An underwater camera head turns by driving this small gear round a fixed one inside its dry housing. The fixed gear has 34 teeth of module 1 and 20 degrees, and the axes are 24.1 mm apart. Below the motor's bracket, the fixed teeth lie from 7 to 12 mm down. The motor shaft is 5 mm in diameter with a flat, and ends 12 mm down. The camera needs 2 N m to pan at 20 degrees per second, and may see 4 N m against its end stop; the motor is rated at 1 N m. Thirty are required each year.

Centre distance leaves room for 14 teeth: (34 + 14) / 2 = 24 mm, with 0.1 mm over for free running. The ratio of 2.43 turns the motor's 1 N m into 2.4 N m at the camera, above the 2 needed. The teeth are cut 0.15 mm thin for backlash.

The toothed part is 6 mm wide and overlaps the fixed teeth by 0.5 mm at each end, so small height errors cost no contact. Above it a hub brings the length to 12 mm and carries an M3 set screw for the shaft's flat. The hub is 11 mm across, just under the 11.5 mm root circle, so the hob runs out over it.

Against the stop, the tooth force is 4 / 0.017 = 235 N. On the 5 mm of shared tooth width, with a form factor of 0.23 (0.28 for full teeth, less for the thinning), that is about 200 MPa, a rare load to be proved by test. Brass C360 turns and hobs easily and does not rust.

The part in CadQuery (millimetres):

```python
"""Pan pinion. z runs up from its toothed end, which lies 12.5 below the motor's bracket."""

import math
import cadquery as cq

PINION_TEETH = 14
BACKLASH = 0.15


def polar(r, angle):
    return r * math.cos(math.radians(angle)), r * math.sin(math.radians(angle))


def gear_outline(teeth):
    """Involute teeth of module 1 and 20 degrees; a tooth stands on +x."""
    base, root, tip = teeth / 2 * math.cos(math.radians(20)), teeth / 2 - 1.25, teeth / 2 + 1
    involute = lambda r: math.degrees(math.tan(math.acos(base / r)) - math.acos(base / r))
    half = lambda r: math.degrees((math.pi / 2 - BACKLASH) / teeth) + involute(teeth / 2) - involute(r)
    radii = [base + (tip - base) * k / 4 for k in range(5)]
    outline = cq.Workplane("XY").moveTo(*polar(root, -half(base)))
    for k in range(teeth):
        at = 360 * k / teeth
        outline = (
            outline.lineTo(*polar(base, at - half(base)))
            .spline([polar(r, at - half(r)) for r in radii[1:]], includeCurrent=True)
            .threePointArc(polar(tip, at), polar(tip, at + half(tip)))
            .spline([polar(r, at + half(r)) for r in radii[-2::-1]], includeCurrent=True)
            .lineTo(*polar(root, at + half(base)))
            .threePointArc(polar(root, at + 180 / teeth), polar(root, at + 360 / teeth - half(base)))
        )
    return outline.close()


result = (
    gear_outline(PINION_TEETH)
    .extrude(6)
    .union(cq.Workplane("XY").circle(5.5).extrude(12))
    .cut(cq.Workplane("XY").circle(5 / 2).extrude(12))
    .cut(cq.Workplane("YZ").center(0, 9).circle(3 / 2).extrude(5.5))  # M3
)
```
